Between a suction fan and the plastic box it hangs under, air must not leak in past the joint. Design the seal.

Both faces are flat. From the fan's axis: the inlet is 36 mm across in fan and box alike, the fan's housing is 76 mm across with a rounded edge, and three M3 screws pass through the joint on a 58 mm circle, 120 degrees apart. The screws are 10 mm long, go through 2.5 mm of box floor and have 7 mm of thread depth in the fan. They pull the fan up against the seal.

The air is filtered and dry. One per robot, 1,000 a year.

A flat ring is enough for two flat faces, so I cut it from a 3 mm sheet of soft closed-cell foam rubber on a steel-rule die.

The bore equals the 36 mm inlet, so no rubber stands in the air stream. The outside is 72 mm, inside the fan's housing. The three holes are 3.4 mm. Between each hole and the inlet a land of 9.3 mm remains, and that is where the seal works; outside the holes there are 5.3 mm.

Tightened to 2.5 mm, the foam is squeezed by a sixth. The screws then reach 5 mm into the fan's threads and stay 2 mm clear of their ends.

Solid NBR won't let them get there. At 60 Shore A, with a modulus of about 3.6 MPa, a sixth of squeeze on 3,030 mm² takes 1.8 kN, or 600 N a screw, even if the rubber could spread freely. Friction keeps so wide and thin a ring from spreading, which makes it several times more, and the box floor would yield under the screw heads first. The foam takes about 0.03 MPa, or 30 N a screw. It doesn't stop the screws, so they get one turn (0.5 mm) past first contact and no more, and I ask for screws with a nylon patch, which stay there.

The model, in CadQuery:

```python
"""Fan seal."""

import cadquery as cq

CLEAR = {2: 2.4, 3: 3.4, 4: 4.5, 5: 5.5, 6: 6.6}  # clearance holes, by thread
FAN_D = 76
FAN_INLET = 36
FAN_PCD = 58
FAN_SEAL_T = 3  # soft closed-cell foam rubber, squeezed to 2.5


seal = (
    cq.Workplane("XY")
    .circle((FAN_D - 4) / 2)
    .circle(FAN_INLET / 2)
    .extrude(FAN_SEAL_T)
    .cut(
        cq.Workplane("XY")
        .polarArray(FAN_PCD / 2, 90, 360, 3)
        .circle(CLEAR[3] / 2)
        .extrude(FAN_SEAL_T)
    )
)

result = seal
```
